The upper terminal of a water-cooled vacuum capacitor also closes its vacuum and carries a removable water head. Heights are from the face where a sealing ring is brazed on (133.1 mm bore, 160.6 mm outside, 2 mm floor, outer corner rounded to 6 mm).

- Can: 161 mm bore, with a ledge at −3 that narrows to 159 mm. Air presses the plate onto it with 2,060 N. The pocket under the sealing ring's outer corner must be pumped out
- Strap: twelve M6 on a 122 mm circle, on a face at 19
- Bellows: 72 mm cuff, from −3 to 0, brazed
- Flow tube: 37.95 mm, brazed from 0 to 9, with a 40 mm collar from 0 to −6 and 44 mm across below that
- Water head: 54.95 mm plug with a radial O-ring, its end at 9 and its mouth 48 mm wide. Four M4 on a 70 mm circle must find threads within 9° of any angle
- Water returns between flow tube and bellows (48 mm bore) through at least 60 mm²

Current, vacuum and water meet here, so no thread may break through. OFHC copper conducts and brazes well, and turning the plug's and the tube's seats in one chucking keeps them concentric.

The terminal is 133 mm across and 19 mm high, on a 3 mm flange of 160.9 mm. The M6 holes are drilled 13 mm deep and leave 9 mm of copper; the M4 holes leave 6.5 mm. Twenty M4 holes stand 18° apart, so one is always within 9°.

The flange overhangs by 13 mm. With the sealing ring's floor brazed on it is 5 mm thick at the root, and 3 mm where the ring's corner rounds away; the air's load bends it at about 16 MPa in both places. Two 3 mm holes on a 154 mm circle vent the pocket.

Twelve 3.5 mm holes on a 44 mm circle return the water through 115 mm². They just clear the tube's collar and stay inside the bellows. The 55 mm plug bore has a ramp for the O-ring.

The model, in CadQuery:

```python
"""Upper plate."""

import cadquery as cq

BRAZE_PLAY = 0.1
BREAK = 0.5
FINE_BREAK = 0.3
LEAD_IN, LEAD_IN_DROP = 1.5, 0.5  # ramp for an O-ring, long and deep
M4 = (4, 0.7, 3.3, 10, 12.5)
M6 = (6, 1, 5, 10, 13)
CAN_SEAT = 161
TERMINAL_D = 133
TERMINAL_H = 19
TERMINAL_PCD = 122
TERMINAL_HOLES = 12
FLANGE_D, FLANGE_H = CAN_SEAT - BRAZE_PLAY, 3  # centres in the can and puts the air's 2 kN on its ledge
VENT_D, VENT_PCD, VENTS = 3, 154, 2  # empty the pocket behind the flange
BELLOWS_D = 72
NECK_D = 55
PLUG_H = 10
TUBE_SEAT = 38
HOLD_PCD = 70
HOLD_PLACES = 20  # tapped holes for the water head's four screws: one is always within 9 degrees
WEB_H = TERMINAL_H - PLUG_H
RETURN_D, RETURN_PCD, RETURN_HOLES = 3.5, 44, 12


def ring(outer, inner, z, height):
    """Extrudes a ring upward from z."""
    return cq.Workplane("XY", origin=(0, 0, z)).circle(outer / 2).circle(inner / 2).extrude(height)


def rims(piece, *places):
    """The circular edges at each (diameter, z)."""
    return piece.edges("%CIRCLE").filter(
        lambda e: any(abs(2 * e.radius() - d) + abs(e.Center().z - z) < 0.001 for d, z in places)
    )


def pattern(piece, pcd, count):
    """Points on a pitch circle, on the plane of the top face."""
    return piece.faces(">Z").workplane(origin=(0, 0, 0)).polarArray(pcd / 2, 0, 360, count)


def tapped(places, thread):
    d, _, drill, depth, drilled = thread
    return places.cboreHole(drill, d, depth, drilled)


# The neck's bore, with the ramp that an O-ring slides over
neck = (
    cq.Workplane("XZ")
    .polyline([
        (0, WEB_H),
        (NECK_D / 2, WEB_H),
        (NECK_D / 2, TERMINAL_H - LEAD_IN),
        (NECK_D / 2 + LEAD_IN_DROP, TERMINAL_H),
        (0, TERMINAL_H),
    ])
    .close()
    .revolve(360, (0, 0), (0, 1))
)

plate = (
    ring(TERMINAL_D, TUBE_SEAT, 0, TERMINAL_H)
    .union(ring(FLANGE_D, BELLOWS_D + BRAZE_PLAY, -FLANGE_H, FLANGE_H))
    .cut(neck)
)
plate = rims(plate, (TERMINAL_D, TERMINAL_H), (BELLOWS_D + BRAZE_PLAY, -FLANGE_H)).chamfer(BREAK)
plate = rims(plate, (TUBE_SEAT, 0), (TUBE_SEAT, WEB_H), (FLANGE_D, -FLANGE_H)).chamfer(FINE_BREAK)
plate = pattern(plate, RETURN_PCD, RETURN_HOLES).hole(RETURN_D)
plate = pattern(plate, VENT_PCD, VENTS).hole(VENT_D)
plate = tapped(pattern(plate, TERMINAL_PCD, TERMINAL_HOLES), M6)
plate = tapped(pattern(plate, HOLD_PCD, HOLD_PLACES), M4)

result = plate
```
